This piece joins a pair of wheels under a 1.3 t show carriage and doesn't turn. Measured from its middle, the wheels' planes are at 1100 mm each way, and two 12 mm hanger plates with 77 mm bores hold it, their outer faces at 580 mm. Each wheel runs on a separate spindle of 304 stainless steel, whose 59.7 mm plug, 110 mm long, enters the end of our piece. A 64 mm shoulder follows the plug, and its inner face is at 996 mm. The plug must be held so that it can neither turn nor work loose. With people crowding to one side a wheel presses up with 7 kN. The carriage stands outdoors and is moved at walking pace. Six a year.

Standard steel tube of 76.1 x 8 mm suits both neighbours: it slides through the 77 mm bores with 0.9 mm of play, and its nominal 60.1 mm bore takes the plug with 0.4 mm. Mills allow about a tenth more wall, though, which brings the bore down to 58.5 mm, and then the plug won't enter. So the bore is measured first, and a tight end is bored out to 60.1 mm, 115 mm deep; in a slack one the plug is centred before it is welded. The worst section is at the hanger's outer face, where 7 kN x 520 mm over 26,400 mm³ gives about 140 MPa, against 235.

It is sawn to 1992 mm, so its ends meet the shoulders. The tube stands 6 mm proud of the shoulder all round, which leaves a corner for a fillet weld. All welds to the spindle join stainless to mild steel, so they are made with 309L filler; plain wire can crack there. A second hold lies deeper: 80 mm in from each end, a 16 mm hole is drilled right through both walls in a jig, and the plug is welded through it. These holes are at the front and back of the tube, near the neutral axis when the wheel pushes up, so they cost little strength.

The model, in CadQuery:

```python
"""Axle."""

import cadquery as cq

WHEEL_Y = 1100
TAIL_Z = -85
BUSH_FLANGE = 2
AXLE_D, AXLE_WALL = 76.1, 8
SHOULDER_L = 17
PLUG_WELD_D, PLUG_WELD_IN = 16, 80
SHOULDER_Z = TAIL_Z - BUSH_FLANGE
AXLE_L = 2 * (WHEEL_Y + SHOULDER_Z - SHOULDER_L)


def round_tube(diameter, wall, length):
    return (
        cq.Workplane("XY")
        .workplane(offset=-length / 2)
        .circle(diameter / 2)
        .circle(diameter / 2 - wall)
        .extrude(length)
    )


PLUG_WELD_HOLES = [(0, end * (AXLE_L / 2 - PLUG_WELD_IN)) for end in (-1, 1)]
blank = round_tube(AXLE_D, AXLE_WALL, AXLE_L)

holes = (
    cq.Workplane("YZ")
    .workplane(offset=-AXLE_D)
    .pushPoints(PLUG_WELD_HOLES)
    .circle(PLUG_WELD_D / 2)
    .extrude(2 * AXLE_D)
)

result = blank.cut(holes)
```
